The plastic body shell of a fogging robot is fixed by two M4 screws on each flank, and this part receives the two on one side. Take as datum the platform's top face, directly below the shell's seat and midway along it: the screws enter horizontally from outside at 133 mm to either side and 97.2 mm up, the platform has M5 threads 16 mm inward at 70 mm to either side, and columns stand 49 mm inward. A push on the shell that nearly tips the robot puts 82 N across the part at screw height; disinfectant fog condenses around it, and 2,000 a year are required.

Two points nearly 100 mm up and one row of threads below call for an angle: a foot on the platform and a wall whose outer face meets the shell. One bend makes it, and because it is symmetrical, the same piece serves either flank.

The fog rules out zinc-plated steel, since disinfectant would eat through a few micrometres of zinc, so I use 2.28 mm 304 sheet, laser-cut, bent and passivated.

Only the ends of the wall carry load. I cut the middle away and leave two arms, 18.3 mm wide at the top and 52 mm at their roots, 26 mm up. There the bending is 82 N x 71 mm over 2 x 52 x 2.28²/6 mm³, or 65 MPa, well under the steel's yield of about 200 MPa. The cut's lower corners have a 10 mm radius.

The foot is 26 mm deep and ends well short of the columns. At the top, 5.4 mm holes take clinch nuts, so the shell's screws can be driven blind from outside. Their centres lie 7 mm below the top edge, because 6.5 mm would be 0.4 mm less than the 6.9 mm or so that M4 clinch nuts need if the edge is not to bulge and loosen their grip.

The part in CadQuery (millimetres):

```python
"""Shell stay. Two arms that take the body shell's screws on one side."""

import cadquery as cq


def four(dx, dy, x=0, y=0):
    """The corners of a rectangular pattern about (x, y)."""
    return [(x + i * dx, y + j * dy) for i, j in ((1, 1), (1, -1), (-1, 1), (-1, -1))]


PLATFORM_T = 4.76
SHEET = 2.28
CLEAR, CLINCH_HOLE = {3: 3.4, 4: 4.5, 5: 5.5, 6: 6.6}, {4: 5.4, 5: 6.4}
BODY_SCREW_X = 133
BODY_SCREW_Y = 177
BODY_SCREW_Z = 405
PLATFORM_Z = 303
PLATFORM_TOP = PLATFORM_Z + PLATFORM_T
STAY_SCREWS = four(70, 161)

high = BODY_SCREW_Z - PLATFORM_TOP

# M4 clinch nuts need 6.9 from their centre to an edge: 7 above and beside them
stay = (
    cq.Workplane("YZ")
    .polyline([(-26, 0), (0, 0), (0, high + 7), (-SHEET, high + 7), (-SHEET, SHEET), (-26, SHEET)])
    .close()
    .extrude(BODY_SCREW_X + 7, both=True)
    .edges(cq.selectors.NearestToPointSelector((0, -SHEET, SHEET)))
    .fillet(SHEET)
    .edges(cq.selectors.NearestToPointSelector((0, 0, 0)))
    .fillet(2 * SHEET)
)

gap = (
    cq.Workplane("XZ")
    .polyline([
        (-BODY_SCREW_X + 10, high + 10),
        (-BODY_SCREW_X + 45, 26),
        (BODY_SCREW_X - 45, 26),
        (BODY_SCREW_X - 10, high + 10),
    ])
    .close()
    .extrude(5, both=True)
    .edges("|Y")
    .edges("<Z")
    .fillet(10)
)

clinch_holes = (
    cq.Workplane("XZ")
    .pushPoints([(x, high) for x in (-BODY_SCREW_X, BODY_SCREW_X)])
    .circle(CLINCH_HOLE[4] / 2)
    .extrude(SHEET)
)

screw_holes = (
    cq.Workplane("XY")
    .pushPoints([(x, y - BODY_SCREW_Y) for x, y in STAY_SCREWS if y > 0])
    .circle(CLEAR[5] / 2)
    .extrude(SHEET)
)

result = stay.cut(gap).cut(clinch_holes).cut(screw_holes)
```
